This hollow body ends a robot's forearm and carries the tilting head. Datum: where the forearm's axis x (forward) meets the tilt axis y.

- Forearm, face at x = -287: 172 bore; M12 threads on 16 of 20 places of a 212 circle; a 10 mm dowel at radius 106.
- Input bearing unit from behind: 120 spigot, seat at x = -293, six M8 on a 144 circle.
- Tilt reducer, face at y = 66: 236 spigot, sixteen M12 threads, 23 deep, at radius 105, screwed from this side; dowel at radius 85.
- Side bearing unit, face at y = -80: 74 spigot, six M8 on a 96 circle.
- Two bevel gears, 107 across, turn inside, in oil. Provide a drain underneath, M16x1.5.
- As it is fitted, the head slides past sideways at x = 118.
- Gauge that zeroes the tilt: a 6 mm H7 hole, 6 deep, from above at x = 0, y = 56.
- Peaks: 8.5 kN m of tilt, 8.9 of roll.
- 150 yearly.

Four joints on three sides round an oil-filled hollow point to one cored casting. Ductile iron, sand cast neck up, is stiff and oil-tight; the faces, bores and holes are then machined from five sides.

The neck is 172 outside with a 116 room, which clears the input unit's 107 gear by 4.5 mm. The tilt reducer's gear turns in the 113 cast opening at the plate, with 3 mm to spare. Near the drain the room widens to 144, so oil gathers there when the forearm is level. Even at that thinnest section, 8.5 kN m over 254 cm³ makes 33 MPa. Stiffness is what the 26 to 28 mm wall elsewhere in the neck buys.

A 242 flange, 31 thick, takes the forearm's screws, and a 6 mm spigot centres it. The tilt reducer sits in a 5 mm recess on a 256 plate. That plate is 20 thick under the screws, which leaves a 40 mm screw 20 of thread, and its back is milled for the heads. In front it is cast flat at 116, so that the head can slide past as it is fitted.

The input unit's bore is about 90 long, so it is well guided before its screws go in.

The part in CadQuery (millimetres):

```python
"""Wrist body."""

import math
import cadquery as cq


class Bolts:
    """Socket screws in a pattern. Its plane is the joint face, with the heads one grip above it."""

    def __init__(self, spots, d, length, grip, dowels=()):
        self.spots = spots
        self.d = d
        self.length = length
        self.grip = grip
        self.dowels = dowels


def polar(radius, angle):
    return radius * math.cos(math.radians(angle)), radius * math.sin(math.radians(angle))


def ring_of(pcd, count, first=0.5):
    """Even spots on a pitch circle, the first so many pitches from +x."""
    return tuple(polar(pcd / 2, 360 * (k + first) / count) for k in range(count))


STOCK = 4  # left on cast faces and bores
DISC = 100  # the cutter that faces the back of a flange
LEAD_IN = 1
SLIP = -0.05
DOWEL_D, DOWEL_LENGTH = 10, 20
DOWEL_SLOT = (12, DOWEL_D - SLIP)  # long, wide: the spigot or the first dowel centres, and the dowel in the slot only clocks
GAUGE_HOLE = (6, 6)  # H7, and its depth
PITCH = {8: 1.25, 12: 1.75}
CLEARANCE = {8: 9, 12: 13.5}


class PLUG:  # DIN 908, on a spot face
    d = 16
    spot = 26
    stock = 3


class J5:
    carrier = 236
    body = 260
    carrier_bolts = Bolts(tuple(polar(105, 15 * k - 112.5) for k in range(16)), 12, 40, 20, ((0, 85),))


class WRIST:
    rear = -287
    flange = (242, 31)
    neck = 172
    pilot = 6
    bore = 120
    room = 116
    near = -80
    far = 66
    plate = (256, 20)
    flat = 116
    boss = (-165, 40, 120)
    boss_foot = (45, 97)


NECK_GAPS = (0, 10, 12, 18)  # no screws behind the two bosses and the J5 plate, which would bar the driver
NECK_BOLTS = Bolts(tuple(spot for k, spot in enumerate(ring_of(212, 20, 0)) if k not in NECK_GAPS), 12, 50, WRIST.flange[1], ((106, 0),))
INPUT_BOLTS = Bolts(ring_of(144, 6), 8, 25, 10)
CROSS_BOLTS = Bolts(ring_of(96, 6), 8, 25, 10)


class CROSS_CARTRIDGE:
    seat = 74
    collar = 116


WAYS = {"+X": (1, 0, 0), "-X": (-1, 0, 0), "+Y": (0, 1, 0), "-Y": (0, -1, 0), "+Z": (0, 0, 1), "-Z": (0, 0, -1)}


def facing(way, x=0, y=0, z=0):
    """The plane through a point that looks that way."""
    return cq.Plane((x, y, z), (0, 0, 1) if "X" in way else (1, 0, 0), WAYS[way])


def spun(plane, points):
    """Revolves corners (radius, height) or (radius, height, rounding) about the plane's normal."""
    flat = [cq.Vector(p[0], p[1], 0) for p in points]
    profile = cq.Workplane(cq.Plane(plane.origin, plane.xDir, plane.yDir * -1)).moveTo(*points[0])
    for k, point in enumerate(points[1:], 1):
        if len(point) == 2:
            profile = profile.lineTo(*point)
            continue
        back, on = ((flat[j % len(flat)] - flat[k]).normalized() for j in (k - 1, k + 1))
        half = back.getAngle(on) / 2
        run, rise = point[2] / math.tan(half), point[2] / math.sin(half) - point[2]
        start, end = flat[k] + back * run, flat[k] + on * run
        middle = flat[k] + (back + on).normalized() * rise
        profile = profile.lineTo(start.x, start.y).threePointArc((middle.x, middle.y), (end.x, end.y))
    return profile.close().revolve(360, (0, 0, 0), (0, 1, 0))


def boss(plane, d, depth, edge=0):
    """A round boss whose top lies in the plane."""
    return spun(plane, ((0, 0), (d / 2, 0, edge) if edge else (d / 2, 0), (d / 2, -depth), (0, -depth)))


def ring(plane, d, inner, height):
    """A ring that stands on the plane."""
    return cq.Workplane(plane).circle(d / 2).circle(inner / 2).extrude(height)


def seat(plane, d, depth):
    """A bore with a lead-in."""
    r = d / 2
    return spun(plane, ((0, 0), (r + LEAD_IN, 0), (r, -LEAD_IN), (r, -depth), (0, -depth)))


def blind_holes(plane, spots, d, depth, core, deep):
    """Tapped or reamed holes, with the drill that goes before."""
    tip = deep + core / 2 / math.tan(math.radians(70))
    tool = spun(cq.Plane.XY(), ((0, 0), (d / 2, 0), (d / 2, -depth), (core / 2, -depth), (core / 2, -deep), (0, -tip))).val()
    return cq.Workplane(plane).pushPoints(spots).eachpoint(lambda spot: tool.moved(spot), True)


def tapped(bolts, plane):
    """The threads under a joint face."""
    pitch = PITCH[bolts.d]
    depth = math.ceil(bolts.length - bolts.grip + 1.5 * pitch)
    return blind_holes(plane, bolts.spots, bolts.d, depth, bolts.d - pitch, depth + 2 * pitch)


def cleared(bolts, plane):
    """The screw holes over a joint face."""
    return cq.Workplane(plane).pushPoints(bolts.spots).circle(CLEARANCE[bolts.d] / 2).extrude(bolts.grip)


NECK_FACE = facing("+X", WRIST.rear)
CROSS_FACE = facing("-Y", y=WRIST.near)


def wrist_body_skin():
    r, (flange, thick), low = WRIST.neck / 2, WRIST.flange, -WRIST.pilot - STOCK
    skin = spun(NECK_FACE, ((0, low), (r + STOCK, low), (r + STOCK, -STOCK), (flange / 2, -STOCK), (flange / 2, thick + STOCK), (r, thick + STOCK, 6), (r, r - 6 - WRIST.rear, 64), (0, r - 6 - WRIST.rear)))
    top = WRIST.far + 5 + STOCK
    skin = skin.union(boss(facing("+Y", y=top), WRIST.plate[0], 5 + WRIST.plate[1] + 2 * STOCK))
    skin = skin.cut(cq.Workplane("XY").box(20, 200, 200).translate((WRIST.flat + 10, 0, 0)))  # lets the tilt housing pass
    skin = skin.union(boss(facing("-Y", y=WRIST.near - STOCK), CROSS_CARTRIDGE.collar, 60))
    skin = skin.cut(boss(facing("-Y", y=top), J5.body + 10, 30))
    x, d, top = WRIST.boss
    for way, side in (("+Z", 1), ("-Z", -1)):
        skin = skin.union(boss(facing(way, x, 0, side * top), d, 44, 4))
        skin = skin.union(boss(facing(way, x, 0, side * WRIST.boss_foot[1]), WRIST.boss_foot[0], 20, 2))
    return skin


def wrist_body_room():
    r, bore = WRIST.room / 2, WRIST.bore / 2 - STOCK
    return (
        spun(NECK_FACE, ((0, -WRIST.pilot - STOCK), (bore, -WRIST.pilot - STOCK), (bore, 80), (r + 14, 96, 10), (r + 14, 128, 10), (r, 150, 10), (r, r - WRIST.rear, 30), (0, r - WRIST.rear)))
        .union(boss(facing("+Y", y=WRIST.far + 10), WRIST.room - 3, 60))
        .union(boss(facing("-Y", y=WRIST.near - 10), CROSS_CARTRIDGE.seat - 2 * STOCK, 60))
    )


casting = wrist_body_skin().cut(wrist_body_room())

# neck
rear = facing("-X", WRIST.rear)
pilot = facing("-X", WRIST.rear - WRIST.pilot)
dowel_depth = DOWEL_LENGTH / 2 + 1
casting = (
    casting
    .cut(ring(pilot, 190, 104, STOCK + 1))
    .cut(ring(rear, WRIST.flange[0] + 4, WRIST.neck + 3 * SLIP, WRIST.pilot + 1))
    .cut(seat(pilot, WRIST.bore, 92))
    .cut(tapped(INPUT_BOLTS, pilot))
    .cut(ring(facing("+X", WRIST.rear + WRIST.flange[1]), WRIST.flange[0] + 4, 188, 6))
    .cut(cleared(NECK_BOLTS, NECK_FACE))
    .cut(blind_holes(rear, NECK_BOLTS.dowels, DOWEL_D, dowel_depth, DOWEL_D - 0.2, dowel_depth + 1))
)

# J5 plate
far = facing("-Y", y=WRIST.far)
back = facing("-Y", y=WRIST.far - WRIST.plate[1])
inner, outer = 188 / 2, WRIST.plate[0] / 2 + 2
back_cut = (
    cq.Workplane(back)
    .moveTo(*polar(inner, -120))
    .threePointArc((inner, 0), polar(inner, 120))
    .lineTo(*polar(outer, 120))
    .threePointArc((outer, 0), polar(outer, -120))
    .close()
    .extrude(6)
)
run_out = (  # the cutter runs out at both ends
    cq.Workplane(back)
    .pushPoints([polar(inner + DISC / 2 + 0.01, end * 120) for end in (1, -1)])
    .circle(DISC / 2)
    .extrude(6)
)
casting = (
    casting
    .cut(ring(facing("+Y", y=WRIST.far + 5), J5.body + 10, 104, STOCK + 1))
    .cut(seat(facing("+Y", y=WRIST.far + 5), J5.carrier, 5))
    .cut(back_cut)
    .cut(run_out)
    .cut(cleared(J5.carrier_bolts, far))
    .cut(cq.Workplane(far).pushPoints(J5.carrier_bolts.dowels).slot2D(*DOWEL_SLOT, 90).extrude(dowel_depth))
)

# cross cartridge
casting = (
    casting
    .cut(cq.Workplane(CROSS_FACE).circle(126 / 2).extrude(8))
    .cut(seat(CROSS_FACE, CROSS_CARTRIDGE.seat, 38))
    .cut(tapped(CROSS_BOLTS, CROSS_FACE))
)

# plug port and its spot face
plug_face = facing("-Z", WRIST.boss[0], 0, PLUG.stock - WRIST.boss[2])
casting = (
    casting
    .cut(cq.Workplane(plug_face).circle(PLUG.spot / 2).extrude(PLUG.stock))
    .cut(cq.Workplane(plug_face).circle(PLUG.d / 2).extrude(-47))
)

# gauge hole, reamed down to the drill's point
r, depth = GAUGE_HOLE[0] / 2, GAUGE_HOLE[1]
gauge_face = facing("+Z", 0, WRIST.far - 10, WRIST.plate[0] / 2)
casting = casting.cut(spun(gauge_face, ((0, 0), (r, 0), (r, -depth), (0, -depth - r / math.tan(math.radians(59))))))

result = casting
```
